This lever moves a bell striker between five tracks, 7.5° apart. Datum: the pivot's axis and the lever's underside. Positions are for "off", at one end of the travel. From there the lever turns 30° clockwise, seen from above.

- Pivot post 6.8 mm in diameter. The lever slides on a 12.4 mm ring round it, a rib 26 mm behind and one 38 mm in front.
- A 4 mm peg for the detent spring stands up through the lever's plane, 11 mm to the left of the pivot. The lever must clear it over the whole travel.
- A spring presses a 45° conical dimple, 1.2 mm at its tip, down on the lever 24 mm straight behind the pivot. It must find five positions.
- The striker lies on a line 18.75° to the right of straight ahead. Its foot has two 2.1 mm holes, 5.2 mm apart, 46.2 mm out. An M3 stop screw belongs 23.3 mm out, 7.5 mm to the left of that line.
- A knob takes a tongue 3.6 x 1.6 mm, 15.5 mm in front of the pivot and 10.7 mm up, ending 23.5 mm to the left.

The thumb pushes up to 10 N, 30 mm left of the pivot. 50,000 a year.

All these points can lie on one flat piece except the tongue, which stands higher. So the lever is a single pressing of 1.6 mm DC01 steel, zinc-plated, from a progressive die.

The pivot hole is 7 mm, a sliding fit on the post. Behind it a sector carries five 1.6 mm holes at 24 mm radius, 7.5° apart. The dimple seats on their edges, and one sheet thickness is a safe size to punch.

The forward arm holds the striker's rivets. A lobe beside it carries the stop screw in a drawn collar, 1.3 mm high, because 1.6 mm of sheet gives M3 too little thread.

Two opposite right-angle bends lift the tongue 9.9 mm. The riser is 7 mm wide, and both bends have a radius of one thickness. With 10 N at the knob, the tongue's shoulder sees about 40 MPa.

Left whole, the lobe's edge would reach 1.2 mm past the start of the lower bend, right beside the riser, and the sheet would tear there. So the blank has a notch in the lobe along the riser's front edge, 1.6 mm wide and ending 1 mm to the right of the bend's start.

The part in CadQuery (millimetres):

```python
"""Selector lever."""

from math import cos, radians, sin
import cadquery as cq

SELECTOR_Z = 24.7
SHEET = 1.6
COLLAR_H = 1.3
LEVER_AT, LEVER_Z, LEVER_HUB, SPIGOT_D = (-30, 14), 14, 13, 7
STEP = 7.5
DETENT_R = 24
BARS = [(6, 1), (4, 1), (3, 0), (2, 0)]  # the bell's four settings; with "off" they make five positions
STRIKER_T = 0.2
STRIKER_R = 1.3
STRIKER_ROOT = 42
STRIKER_RISE = 12
STOP_AT = 22
STRIKER_RIVETS = [(-2.6, -46.2), (2.6, -46.2)]
HAMMER_X = -7.5
KNOB_Y = -1.5
TONGUE_W = 3.6
TONGUE_END = -53.5
RISER_X = -40
RISER_W = 7
BEND_RELIEF = (1.6, 1)  # the notch's width, and its reach past the bend's start
SCREW_HEAD = 5.6


def polar(r, angle):
    return r * cos(radians(angle)), r * sin(radians(angle))


def turned(corners, angle):
    c, s = polar(1, angle)
    return [(x * c - y * s, x * s + y * c, *r) for x, y, *r in corners]


def blanked(corners, t):
    """A flat piece from corners (x, y) or (x, y, radius)."""
    face = cq.Face.makeFromWires(cq.Wire.makePolygon([cq.Vector(*c[:2]) for c in corners], close=True))
    for x, y, *r in corners:
        if r:
            at = cq.Vector(x, y)
            corner = min(face.Vertices(), key=lambda v: (v.Center() - at).Length)
            face = face.fillet2D(r[0], [corner])
    return cq.Workplane("XY").newObject([face.outerWire()]).toPending().extrude(t)


def allowance(angle, radius, t):
    return radians(abs(angle)) * (radius + k_factor(radius, t) * t)


def k_factor(radius, t):
    return 0.38 if radius <= t else 0.43 if radius <= 3 * t else 0.5


OFF = STEP * (len(BARS) + 1) / 2
SELECT = STEP * len(BARS)
SECTOR = (82, 98 + SELECT)

# the stop screw passes through the striker's rising leaf, and the rear edge of its head stops the leaf from above
STOP_Y = (
    (STOP_AT - allowance(STRIKER_RISE, STRIKER_R, STRIKER_T)) * cos(radians(STRIKER_RISE))
    + STRIKER_R * sin(radians(STRIKER_RISE))
    - STRIKER_ROOT
    - SCREW_HEAD / 2
)

KNOB_ARM, JOG = KNOB_Y - LEVER_AT[1], SELECTOR_Z - SHEET / 2 - LEVER_Z
RISER = RISER_X - LEVER_AT[0] + 2 * SHEET
LEVER_TIP = TONGUE_END - LEVER_AT[0]
DETENT_HOLES = [polar(DETENT_R, 90 + STEP * k) for k in range(len(BARS) + 1)]
LEVER_HOLES = [([(0, 0)], SPIGOT_D), (DETENT_HOLES, 1.6), (turned(STRIKER_RIVETS, OFF), 2.1)]
STOP_HOLE, LOBE = turned([(HAMMER_X, STOP_Y)], OFF)[0], HAMMER_X - 5.6
NOTCH_Y = KNOB_ARM - RISER_W / 2 - BEND_RELIEF[0]  # the notch's front edge, where the lobe begins
LEVER_PLATE = [
    *turned([(-5.8, -49.4, 2), (5.8, -49.4, 2), (5.8, -42, 2), (3, -39, 2), (3, -9, 3), (LEVER_HUB / 2, -4, 4), (LEVER_HUB / 2, 2, 4)], OFF),
    (*polar(9, SECTOR[0]), 3),
    (*polar(DETENT_R + 4, SECTOR[0]), 2),
    (*polar(DETENT_R + 5, sum(SECTOR) / 2), 15),
    (*polar(DETENT_R + 4, SECTOR[1]), 2),
    (*polar(10, SECTOR[1]), 2),
    (-LEVER_HUB / 2, 3, 4),
    (-LEVER_HUB / 2 + 1, KNOB_ARM + RISER_W / 2, 0.8),
    (RISER, KNOB_ARM + RISER_W / 2),
    (RISER, KNOB_ARM - RISER_W / 2),
    (RISER + BEND_RELIEF[1], KNOB_ARM - RISER_W / 2, 0.3),
    (RISER + BEND_RELIEF[1], NOTCH_Y, 0.3),
    (*turned([(LOBE, (NOTCH_Y - LOBE * sin(radians(OFF))) / cos(radians(OFF)))], OFF)[0], 0.4),
    *turned([(LOBE, -28, 3), (-3, -30, 2), (-3, -39, 2), (-5.8, -42, 2)], OFF),
]
TONGUE = [
    (RISER + 1, KNOB_ARM + RISER_W / 2),
    (LEVER_TIP + 8, KNOB_ARM + RISER_W / 2, 0.6),
    (LEVER_TIP + 7, KNOB_ARM + TONGUE_W / 2, 0.6),
    (LEVER_TIP, KNOB_ARM + TONGUE_W / 2, 0.6),
    (LEVER_TIP, KNOB_ARM - TONGUE_W / 2, 0.6),
    (LEVER_TIP + 7, KNOB_ARM - TONGUE_W / 2, 0.6),
    (LEVER_TIP + 8, KNOB_ARM - RISER_W / 2, 0.6),
    (RISER + 1, KNOB_ARM - RISER_W / 2),
]

# flat plate, ending where the riser bends up
plate = blanked(LEVER_PLATE, SHEET)
for places, d in LEVER_HOLES:
    plate = plate.cut(cq.Workplane("XY").pushPoints(places).circle(d / 2).extrude(SHEET))

# riser and tongue: the bent section, trimmed to its outline from above
mid = polar(SHEET, 225)
arm = (
    cq.Workplane("XZ", origin=(0, KNOB_ARM, 0))
    .moveTo(LEVER_TIP - 1, JOG)
    .lineTo(RISER - 3 * SHEET, JOG)
    .tangentArcPoint((RISER - 2 * SHEET, JOG - SHEET), relative=False)
    .lineTo(RISER - 2 * SHEET, 2 * SHEET)
    .tangentArcPoint((RISER, 0), relative=False)
    .lineTo(RISER, SHEET)
    .threePointArc((RISER + mid[0], 2 * SHEET + mid[1]), (RISER - SHEET, 2 * SHEET))
    .lineTo(RISER - SHEET, JOG - SHEET)
    .tangentArcPoint((RISER - 3 * SHEET, JOG + SHEET), relative=False)
    .lineTo(LEVER_TIP - 1, JOG + SHEET)
    .close()
    .extrude(RISER_W / 2 + 1, both=True)
    .intersect(blanked(TONGUE, JOG + SHEET + 2).translate((0, 0, -1)))
)

# drawn collar in the sheet, tapped M3
collar = cq.Workplane("XY").pushPoints([STOP_HOLE]).circle((3 + SHEET) / 2).extrude(SHEET + COLLAR_H)
bore = cq.Workplane("XY").pushPoints([STOP_HOLE]).circle(1.5).extrude(SHEET + COLLAR_H)

result = plate.union(arm).union(collar).cut(bore)
```
